Design the piece that hangs a spray gun, and the painter's hand grip below it, from a robot's wrist spindle.

Datum is the holder's top, on the spindle's axis, with z up. The spindle is a 12 mm bar that reaches down to z -26 mm, with a 4 mm cross hole at z -14 mm, square to the gun. The gun has a round body of 40 mm; its axis is level and crosses the spindle's at z -58 mm. It must come out for cleaning. The grip has a 16 mm spigot, 20 mm long, with a 4 mm cross hole at mid-length, also square to the gun, and its shoulder belongs at z -108 mm. Cross pins are 28 mm long.

Gun and hoses weigh up to 3 kg, and the spindle can turn the holder with 28 N m. Solvent and paint get everywhere. Six a year.

Three bores meet in one small piece that has to be light, so I mill it from 6061-T6 plate, 36 mm thick along the gun. One outline gives the whole shape.

Round the gun it is 58 mm wide, which leaves 9 mm of wall beside the 40.1 mm bore. An M6 set screw through one side holds the gun, and one turn of a key frees it. Above and below, the holder narrows to necks 28 mm wide, so that the 28 mm cross pins end flush.

The pin in the upper neck carries the 28 N m. It bears on about 8 mm of aluminium each side of the bar, at a mean radius of 10 mm: 1,400 N on 4 x 8 mm is 44 MPa. The pin itself is worked harder: at the bar's surface, 6 mm out, 2,330 N shears 12.6 mm², which is 186 MPa. A plain ISO 2338 pin may be of soft steel that breaks at about 240 MPa in shear, too little margin for a load that comes both ways. The upper pin must be a hardened one, ISO 8734, of the same 4 x 28 mm.

The spindle's bore ends 9 mm above the gun's, and the grip's ends 7 mm below it, so each keeps a solid web.

The part in FreeCAD (millimetres):

```python
"""Gun holder. Its top is at z = -70 here, so every z is 70 mm lower than in the brief; x runs along the gun."""

import math
import FreeCAD as App
import Part
from FreeCAD import Vector

X, Y, Z = Vector(1, 0, 0), Vector(0, 1, 0), Vector(0, 0, 1)
LEAD_IN = 0.5
CROSS_PIN = (4, 28)  # the spindle's ISO 8734, hardened; the grip's ISO 2338
SLIP = 0.1
GUN_Z = -128
GUN_D = 40
HOLDER_T = 36
HOLDER_Z = (-178, -70)
SPINDLE_END = -96
SPINDLE_PIN_Z = -84
GRIP_SPIGOT = (16, 20)
WRIST_D = 12  # the wrist shaft's diameter, which is the spindle's too


def hole(part, place, into, d, depth, lead=0.0):
    """A flat-bottomed hole from a point of a face; lead chamfers its mouth."""
    part = part.cut(Part.makeCylinder(d / 2, depth, place, into))
    if lead:
        part = part.cut(Part.makeCone(d / 2 + lead, d / 2, lead, place, into))
    return part


def outline(x, corners):
    """A face across the x axis through corners (y, z, radius)."""
    points = [Vector(x, y, z) for y, z, radius in corners]
    arcs = []
    for i, (y, z, radius) in enumerate(corners):
        p = points[i]
        back = (points[i - 1] - p).normalize()
        ahead = (points[(i + 1) % len(points)] - p).normalize()
        angle = back.getAngle(ahead) / 2
        reach = radius / math.tan(angle)
        middle = p + (back + ahead).normalize() * (radius / math.sin(angle) - radius)
        arcs.append((p + back * reach, middle, p + ahead * reach))
    edges = []
    for arc, following in zip(arcs, arcs[1:] + arcs[:1]):
        edges.append(Part.Arc(*arc).toShape())
        edges.append(Part.LineSegment(arc[2], following[0]).toShape())
    return Part.Face(Part.Wire(edges))


def pin_hole(part, z, along):
    """Reamed across the z axis, for a cross pin."""
    return hole(part, Vector(0, 0, z) - along * 30, along, CROSS_PIN[0], 60)


(bottom, top), r = HOLDER_Z, GUN_D / 2 + 9
half = [(14, top, 2), (14, GUN_Z + 34, 9), (r, GUN_Z + 16, 18), (r, GUN_Z - 16, 18), (14, GUN_Z - 31, 9), (14, bottom, 2)]
holder = outline(-HOLDER_T / 2, half + [(-c[0], *c[1:]) for c in half[::-1]]).extrude(X * HOLDER_T)
holder = hole(holder, Vector(-HOLDER_T / 2, 0, GUN_Z), X, GUN_D + SLIP, HOLDER_T, LEAD_IN)
holder = hole(holder, Vector(0, 0, top), -Z, WRIST_D, top - SPINDLE_END + 1, LEAD_IN)
holder = hole(holder, Vector(0, 0, top), -Z, WRIST_D - 0.2, top - SPINDLE_END + 3)
holder = pin_hole(holder, SPINDLE_PIN_Z, Y)
holder = hole(holder, Vector(0, -r, GUN_Z), Y, 6, 12)  # tapped M6
holder = hole(holder, Vector(0, 0, bottom), Z, GRIP_SPIGOT[0], GRIP_SPIGOT[1] + 1, LEAD_IN)
holder = hole(holder, Vector(0, 0, bottom), Z, GRIP_SPIGOT[0] - 0.2, GRIP_SPIGOT[1] + 3)
holder = pin_hole(holder, bottom + GRIP_SPIGOT[1] / 2, Y)

result = holder
Part.show(result)
```
